The rolling part of a robot's wrist carries the bend axis and a fork that swings 130° each way about it. Zero is where roll and bend axes cross. The rear joint is 172 mm back: a 128 mm face with an 83.96 mm spigot, M6 threads at ±50 mm across and ±26 mm up, and a 6 mm dowel 53 mm below. The bend reducer, 82 mm body and 98 mm flange, seats 44 mm to the far side, with eight M4 screws on a 90 mm circle. On the near side, the fork turns on a 40 × 52 × 7 mm bearing between 49 and 56 mm, which is pressed on and must stand 1 mm off its shoulder, as the reducer alone locates the fork. The input shaft has 25 × 47 × 12 mm bearings with rear faces 104 and 67 mm back. A cross shaft has 30 × 9 mm bearings starting 26 and 43 mm to the near side. Mitre gears run in oil between them. The fork's cheeks start 47 mm out, and its nose is 92 mm across. The buffers that stop it are 20 mm across and 12 mm high, on M6 studs. With the fork straight, a gauge pin in its far cheek must find a conical notch 67 mm back and 39 mm to the far side. Peak torque 137 N m; 1,500 a year.

Gear chamber, bearing tunnel and outside shape all differ, so this is a casting. At 1,500 a year a metal mould pays. Chamber and tunnel meet inside, and one sand core forms both. A356 suits both the mould and the load.

The body is a 128 mm flange, a neck and a 102 mm hub. The neck narrows to about 66 mm high and 80 mm wide, to pass between the cheeks and let the nose swing back. It still leaves about 9 mm of metal above the front 47 mm bearing. Two seats on it take rubber buffers that meet the nose at 131°.

The gear chamber, 70 mm across, opens to the far side, where the gears go in and the reducer closes it. The near side ends in a 40.01 mm trunnion, 8 mm long for a 7 mm bearing, which leaves the 1 mm. The ring sits 0.01 mm tight, so this is room for setting the fork, not a sliding fit. The cross shaft's bearings sit in a bore that runs in through the trunnion.

All seats are milled from three sides. Oil threads lie at top and bottom, for filling and draining.

The model, in CadQuery:

```python
"""Wrist body, about the point where roll and bend axes cross: x forward, y to the far side, z up. A5 is the bend axis."""

import math
import cadquery as cq

DIE_STOCK = 2  # on the machined faces of die castings
LEAD = 0.5  # lead-in chamfer of every seat
SEAT = 0.01
PITCH = {3: 0.5, 4: 0.7, 5: 0.8, 6: 1, 8: 1.25, 10: 1.5, 12: 1.75}
TAP_DRILL = {3: 2.5, 4: 3.3, 5: 4.2, 6: 5, 8: 6.8, 10: 8.5, 12: 10.2}
CLEARANCE = {3: 3.4, 4: 4.5, 5: 5.5, 6: 6.6, 8: 9, 10: 11, 12: 13.5, 20: 22}
WAVE_RAMP = 1.5
RAMP_ANGLE = 30
BEND_GEAR_BODY, BEND_GEAR_DEPTH = 82, 9
BEND_GEAR_PCD, BEND_GEAR_COUNT, BEND_GEAR_SIZE, BEND_GEAR_START = 90, 8, 4, 22.5  # a circle of screws
TOOL_GEAR_FLANGE = 92
A5_SEAL = (25, 40, 7)
B6200_OUTER, B6200_WIDTH = 30, 9
B6005_OUTER, B6005_WIDTH = 47, 12
B6808_BORE, B6808_WIDTH, B6808_INNER_RING = 40, 7, 44
CLIP30_GROOVE, CLIP30_SLOT = 31.4, 1.3
CLIP47_GROOVE, CLIP47_SLOT = 49.5, 1.85
NOTCH_D = 4
BODY_X, BODY_D, BODY_PILOT, BODY_DOWEL = -172, 128, 84, [(0, -53)]
BODY_SCREWS, BODY_SCREW_X = [(y, z) for y in (-50, 50) for z in (-26, 26)], -142
NECK_ROWS = [(-122, -52, 52, -50, 50, 2.2, 0), (-104, -44, 44, -40, 40, 2.6, 0), (-70, -41, 41, -33, 33, 3.2, 0), (-20, -40, 40, -32, 32, 3.2, 0)]
HUB_D, HUB_HALF, CHAMBER_D = 102, 44, 70
NECK_BEARINGS_X = (-104, -67)  # rear faces of the A5 input shaft's bearings
A5_GAUGE_X = -67
A5_LAND_Y = 39
A5_BUFFER, A5_BUFFER_STUD, A5_BUFFER_R, A5_STOP = (20, 12), (6, 10), 107, 131  # diameter and height; the nose meets it at that angle
CHEEK_Y0 = 47
CHEEK_FLOOR = 9
CROSS_BEARINGS_Y = (26, 43)
CENTRE = ((0, 0),)


def level(z, side=1, x=0, y=0):
    """A face that looks up or down."""
    return cq.Plane(cq.Vector(x, y, z), cq.Vector(1, 0, 0), cq.Vector(0, 0, side))


def across(y, side, x=0, z=0):
    """A face that looks to the far (1) or the near side (-1)."""
    return cq.Plane(cq.Vector(x, y, z), cq.Vector(1, 0, 0), cq.Vector(0, side, 0))


def along(x, side=1, z=0, y=0):
    """A face that looks forward or backward."""
    return cq.Plane(cq.Vector(x, y, z), cq.Vector(0, side, 0), cq.Vector(side, 0, 0))


def polar(r, angle):
    return r * math.cos(math.radians(angle)), r * math.sin(math.radians(angle))


def spots(pcd, count, start):
    return [polar(pcd / 2, start + 360 * k / count) for k in range(count)]


def lean(height, angle):
    return height * math.tan(math.radians(angle))


def outline(*corners):
    """A polygon; a third number rounds that corner."""
    sketch = cq.Sketch().polygon([corner[:2] for corner in (*corners, corners[0])])
    for x, y, radius in (corner for corner in corners if len(corner) > 2):
        sketch = sketch.reset().vertices(cq.selectors.NearestToPointSelector((x, y, 0))).fillet(radius)
    return sketch.reset()


def turned(*profile, on=level(0)):
    """A solid of revolution about the plane's normal, through (diameter, height) or (diameter, height, corner radius)."""
    return (
        cq.Workplane(cq.Plane(on.origin, on.xDir, on.yDir * -1))
        .placeSketch(outline(*[(d / 2, *rest) for d, *rest in profile]))
        .revolve(360, (0, 0, 0), (0, 1, 0))
    )


def section(x, y0, y1, z0, z1, n, mid, slope, spans=16):
    """The outline across X at x: y0 to y1 wide at height mid, z0 to z1 high. n: 2 an ellipse, 6 nearly square. Both halves lean in from mid by slope."""
    y, half, edges = (y0 + y1) / 2, (y1 - y0) / 2, []
    for high in (z1 - mid, z0 - mid):
        draft = min(slope * abs(high), 0.6 * half)
        turns = [k * math.pi / 400 for k in range(401)]
        rise = [abs(math.sin(t)) ** (2 / n) if 0 < k < 400 else 0 for k, t in enumerate(turns)]
        fine = [cq.Vector(x, y + (half - draft * r) * math.copysign(abs(math.cos(t)) ** (2 / n), math.cos(t)), mid + high * r) for t, r in zip(turns, rise)]
        run = [0]
        for a, b in zip(fine, fine[1:]):
            run.append(run[-1] + (b - a).Length)
        points = [fine[0]]
        for k in range(1, spans):
            s = run[-1] * k / spans
            i = sum(r <= s for r in run) - 1
            points.append(fine[i] + (fine[i + 1] - fine[i]) * ((s - run[i]) / (run[i + 1] - run[i])))
        points.append(fine[-1])
        ways = [cq.Vector(0, -draft, way * high).normalized() * (run[-1] / spans) for way in (1, -1)]
        edges.append(cq.Edge.makeSpline(points, tangents=ways, parameters=list(range(spans + 1)), scale=False))
    return cq.Wire.assembleEdges(edges)


def even(rows):
    """Rows at even steps, on curves that pass through the given ones and never overshoot them."""
    steps = [math.hypot(b[0] - a[0], max(abs(v - u) for u, v in zip(a[1:5], b[1:5]))) for a, b in zip(rows, rows[1:])]
    rates = [[(v - u) / h for u, v in zip(a, b)] for a, b, h in zip(rows, rows[1:], steps)]
    slopes = [rates[0], *([2 * p * q / (p + q) if p * q > 0 else 0 for p, q in zip(a, b)] for a, b in zip(rates, rates[1:])), rates[-1]]
    out, count = [], min(max(round(sum(steps) / 20), 10), 40)
    for i in range(count):
        s, k = i * sum(steps) / (count - 1), 0
        while k < len(steps) - 1 and s > steps[k]:
            s, k = s - steps[k], k + 1
        t, h = s / steps[k], steps[k]
        out.append([(1 + 2 * t) * (1 - t) ** 2 * a + t * (1 - t) ** 2 * h * p + t * t * (3 - 2 * t) * b + t * t * (t - 1) * h * q
                    for a, b, p, q in zip(rows[k], rows[k + 1], slopes[k], slopes[k + 1])])
    return out


def neighbours(rows):
    return [(rows[max(k - 1, 0)], rows[min(k + 1, len(rows) - 1)]) for k in range(len(rows))]


def body(rows):
    """A smooth solid along X through rows (x, y0, y1, z0, z1, n, mid)."""
    rows = even(rows)
    steep = [min(math.hypot(1, max(abs(b[1] - a[1]), abs(b[2] - a[2])) / (b[0] - a[0])), 4) for a, b in neighbours(rows)]
    return cq.Workplane(obj=cq.Solid.makeLoft([section(*row, lean(s, 1.5)) for row, s in zip(rows, steep)]))


def drill_point(d):
    return d / 2 / math.tan(math.radians(70))


def facing(on, d, over):
    return cq.Workplane(on).circle(d / 2).extrude(over)


def recess(on, d, depth):
    return cq.Workplane(on).circle(d / 2).extrude(-depth)


def fitted_recess(on, d, depth, lead=LEAD, width=LEAD):
    """A recess with a lead-in of that depth and width."""
    return turned((0, -depth), (d, -depth), (d, -lead), (d + 2 * width, 0), (0, 0), on=on)


def spigot(on, d, depth, outer):
    return turned((d, -depth), (outer, -depth), (outer, 0), (d - 2 * LEAD, 0), (d, -LEAD), on=on)


def window(on, size, radius, depth):
    return cq.Workplane(on).rect(*size).extrude(-depth).edges("|Y").fillet(radius)


def groove(on, d, width):
    return cq.Workplane(on).circle(d / 2).extrude(width)


def drilled(on, at, d, depth):
    hole = turned((0, -depth - drill_point(d)), (d, -depth), (d, 0.5), (0, 0.5)).val()
    return cq.Workplane(on).pushPoints(at).eachpoint(lambda place: hole.moved(place), True)


def tapped(on, at, size, depth, pitch=None, hole=None):
    d = size - pitch if pitch else TAP_DRILL[size]
    full = hole or depth + 3 * (pitch or PITCH[size])
    thread = turned((0, -full - drill_point(d)), (d, -full), (d, -depth), (size, -depth), (size, 0.5), (0, 0.5)).val()
    return cq.Workplane(on).pushPoints(at).eachpoint(lambda place: thread.moved(place), True)


def oil_port(on, depth, size=10):
    """Thread of a DIN 906 taper plug, M10x1 or M8x1."""
    return tapped(on, CENTRE, size, 11, 1, depth)


TRUNNION_Y = CHEEK_Y0 + CHEEK_FLOOR
TRUNNION_FLOAT = 1  # the A5 reducer alone locates the fork: the support bearing stands this far off the trunnion's shoulder
NECK_SEAL_X = NECK_BEARINGS_X[1] + B6005_WIDTH
A5_BUFFER_SEATS = [
    cq.Plane(cq.Location((0, 0, 0), (0, 1, 0), side * A5_STOP) * cq.Location(level(-side * (TOOL_GEAR_FLANGE / 2 + A5_BUFFER[1]), side, A5_BUFFER_R)))
    for side in (-1, 1)
]


def wrist_body_skin():
    side = HUB_HALF + DIE_STOCK
    neck = (
        turned((0, BODY_X - 5), (BODY_D, BODY_X - 1), (BODY_D - 4, -118, 5), (84, -108), (0, -104), on=along(0))
        .union(body(NECK_ROWS))
        .union(turned((0, -side - 2), (HUB_D, -side + 1), (HUB_D, HUB_HALF - 2, 5), (50, HUB_HALF, 2), (48, TRUNNION_Y + DIE_STOCK), (0, TRUNNION_Y + DIE_STOCK + 1), on=across(0, -1)))
    )
    pocket = cq.Sketch().push([(26, 0)]).rect(80, A5_BUFFER[0] + 8).reset().vertices().fillet(6).reset()
    for seat in A5_BUFFER_SEATS:
        neck = neck.cut(cq.Workplane(seat).placeSketch(pocket).extrude(40, taper=-8))
    return neck


def wrist_body_cores():
    mouth, chamber = BODY_PILOT - 2 * DIE_STOCK, CHAMBER_D - 2 * DIE_STOCK
    return (
        turned((0, BODY_X - 33), (mouth, BODY_X - 30), (mouth, -143, 6), (52, -135, 4), (52, -110), (42, -108), (42, -58), (32, -55), (32, 0), (0, 0), on=along(0))
        .union(turned((0, -83), (22, -82), (22, -22), (chamber, -22, 3), (chamber, 72), (0, 75), on=across(0, 1)))
    )


REDUCER_FACE, TRUNNION_END, REAR_FACE = across(HUB_HALF, 1), across(-TRUNNION_Y, -1), along(BODY_X, -1)

WRIST_BODY_CUTS = [
    # A5 reducer face, gear chamber, reducer bore and screws
    facing(REDUCER_FACE, HUB_D + 4, DIE_STOCK + 3),
    recess(REDUCER_FACE, CHAMBER_D, HUB_HALF + 24.5),
    fitted_recess(REDUCER_FACE, BEND_GEAR_BODY, BEND_GEAR_DEPTH + 1, WAVE_RAMP, lean(WAVE_RAMP, RAMP_ANGLE)),
    tapped(REDUCER_FACE, spots(BEND_GEAR_PCD, BEND_GEAR_COUNT, BEND_GEAR_START), BEND_GEAR_SIZE, 13),
    # A5 gauge land and notch
    facing(across(A5_LAND_Y, 1, A5_GAUGE_X), 20, 4),
    drilled(across(A5_LAND_Y, 1, A5_GAUGE_X), CENTRE, NOTCH_D, 0),
    # trunnion end, shoulder and trunnion
    facing(TRUNNION_END, 54, DIE_STOCK + 2),
    spigot(TRUNNION_END, B6808_INNER_RING, TRUNNION_Y - HUB_HALF - 1, 58),
    spigot(TRUNNION_END, B6808_BORE + SEAT, B6808_WIDTH + TRUNNION_FLOAT, 46),
    # bore, lip and circlip groove for the cross shaft's two bearings
    recess(TRUNNION_END, 27.5, TRUNNION_Y - 8),
    fitted_recess(TRUNNION_END, B6200_OUTER - SEAT, TRUNNION_Y - CROSS_BEARINGS_Y[0]),
    groove(across(-CROSS_BEARINGS_Y[1] - B6200_WIDTH, -1), CLIP30_GROOVE, CLIP30_SLOT),
    # rear face, pilot and dowel
    facing(REAR_FACE, BODY_D + 4, 6),
    fitted_recess(REAR_FACE, BODY_PILOT, 6),
    drilled(REAR_FACE, BODY_DOWEL, 6, 11),
    # input bearing seat, gear hub way, input seal seat and circlip groove
    fitted_recess(along(-110, -1), B6005_OUTER - SEAT, NECK_SEAL_X + 110),
    recess(along(NECK_SEAL_X, -1), 36, 26),
    fitted_recess(along(NECK_SEAL_X, -1), A5_SEAL[1], A5_SEAL[2] + 1),
    groove(along(NECK_BEARINGS_X[0], -1), CLIP47_GROOVE, CLIP47_SLOT),
    # screw notches and body screws
    *[window(across(math.copysign(BODY_D / 2 - 1, y), math.copysign(1, y), BODY_SCREW_X + 25, z + math.copysign(11, z)), (50, 44), 6, 22) for y, z in BODY_SCREWS],
    drilled(REAR_FACE, BODY_SCREWS, CLEARANCE[6], BODY_SCREW_X - BODY_X + 1),
]
WRIST_BODY_JIG_CUTS = [oil_port(level(side * HUB_D / 2, side), 19, 8) for side in (-1, 1)]  # drain and filler
WRIST_BODY_JIG_CUTS += [tapped(seat, CENTRE, A5_BUFFER_STUD[0], A5_BUFFER_STUD[1] + 1.5, hole=A5_BUFFER_STUD[1] + 3.5) for seat in A5_BUFFER_SEATS]


def make_wrist_body():
    """The finished piece: the blank, less its cores, less its machined features."""
    blank = wrist_body_skin().cut(wrist_body_cores())
    chips = [solid for cut in WRIST_BODY_CUTS + WRIST_BODY_JIG_CUTS for solid in cut.vals()]
    return cq.Workplane(obj=blank.val().cut(*chips).clean())


result = make_wrist_body()
```
